- Keeps sputtered titanium off a ceramic insulator, which would otherwise become conductive.
- Datum: the insulator's lower shoulder, z = 0, and its axis.
- Insulator: 8 mm body from z = 0 to 11.55 mm; a 4.6 mm spigot runs downward. The shoulder rests on this part.
- Underneath: an earthed wave washer, 10 mm outside and 5.3 mm bore, presses upward with up to 50 N.
- Around it: a live cup at +7 kV, open downward, bore 22 mm, its rim at z = 4.05 mm and its inner floor at z = 11.55 mm. Stay at least 4.5 mm from it.
- Titanium flies straight from plates on both sides, 21 mm from the axis and above z = 10.3 mm. None of it may reach the ceramic directly.
- Ultra-high vacuum, bakes to 400 °C.
- Make 4,800 a year.

Titanium atoms fly straight, so this part must lap inside the live cup without coming close to it. An open cup does both. Its rim stands at z = 6.5 mm, which laps the live rim by 2.45 mm and leaves 5.05 mm to the live floor. The outside diameter of 12 mm leaves 5 mm all round.

At 4,800 a year a small drawing tool pays, and a drawn cup has no seam to trap gas. I use 304L, 0.5 mm thick, which draws well and bears the bake. The blank is about 22 mm across, 1.8 times the cup's diameter, which one draw can still reach. The bottom corner has a 1.5 mm inside radius, so the sheet can flow without tearing.

Inside, 1.5 mm stays free around the ceramic. A 5 mm hole passes the 4.6 mm spigot, and the floor around it spreads the washer's push over the shoulder. The rim is tumbled smooth, because a burr facing 7 kV would emit.

CAD program (CadQuery, mm):

```python
"""Sputter shield. Here z = 0 is the cup's underside, so the insulator's lower shoulder sits at z = 0.5."""

import cadquery as cq

SHIELD_D, SHIELD_H, SHIELD_T, SHIELD_R = 12, 7, 0.5, 1.5
SPIGOT_HOLE = 5

result = (
    cq.Workplane("XY")
    .circle(SHIELD_D / 2)
    .extrude(SHIELD_H)
    .faces("<Z")
    .edges()
    .fillet(SHIELD_R + SHIELD_T)
    .faces(">Z")
    .shell(-SHIELD_T)
    .faces("<Z")
    .workplane(origin=(0, 0, 0))
    .hole(SPIGOT_HOLE)
)
```
